A manipulator's forearm is a long box of welded plate that must not lozenge when a heavy casting twists it. The twist reaches about 10 kNm, when a casting that hangs below the arm is braked in its sideways swing. Design the inner wall that stands 700 mm from the elbow. There the side plates are 270 mm apart inside, and the clear depth is 195.1 mm at the wall's narrower face. The top plate is fitted last, so the wall is dropped in from above. A machine has one in this position, and 20 machines are built a year.

A box keeps its torsional stiffness only while its corners stay square, so I put a plate across the whole section. It measures 269 × 194 mm, which leaves about 1 mm of play between the side plates and as much below the top plate. A cut edge in plate this thick can be off by about half a millimetre, so a wall of the full 270 × 195 mm might jam on its way in, or keep the top plate from lying flush. The fillet welds to the side plates and the bottom plate bridge the gaps.

It is 12 mm thick, a little lighter than plates that carry the arm's bending, because it only holds the shape. A round opening 90 mm across sits in the middle. It leaves more than 50 mm of plate above and below, and the corners, which do the work, stay whole.

The part is cut from S355, like the plates it is welded to, and needs no machining.

The part in CadQuery (millimetres):

```python
"""Rear diaphragm. It is drawn lying flat about its middle: x runs along the box's depth, y across it, and z away from the elbow,
from the face that stands 700 from it."""

import math
import cadquery as cq

FOREARM = 2600
WALL_PLAY = 1  # taken off the wall's width and depth, so that it drops in and stays below the top plate; the welds bridge it
DIAPHRAGM_T, DIAPHRAGM_VENT = 12, 90
FORE_IN = 135
FORE_ROOT = 118
FORE_NOSE = 98
FORE_FLANGE = 15
FORE_WALLS = (700, 2250)


def half_depth(along, length, root, end):
    """Of a web that tapers from one round to another."""
    taper = (root - end) / length
    return (root - taper * along) / math.sqrt(1 - taper ** 2)


def fore_half(along):
    return half_depth(along, FOREARM, FORE_ROOT, FORE_NOSE)


along = FORE_WALLS[0]

result = (
    cq.Workplane("XY")
    .rect(round(2 * (fore_half(along + DIAPHRAGM_T) - FORE_FLANGE)) - WALL_PLAY, 2 * FORE_IN - WALL_PLAY)
    .circle(DIAPHRAGM_VENT / 2)
    .extrude(DIAPHRAGM_T)
)
```
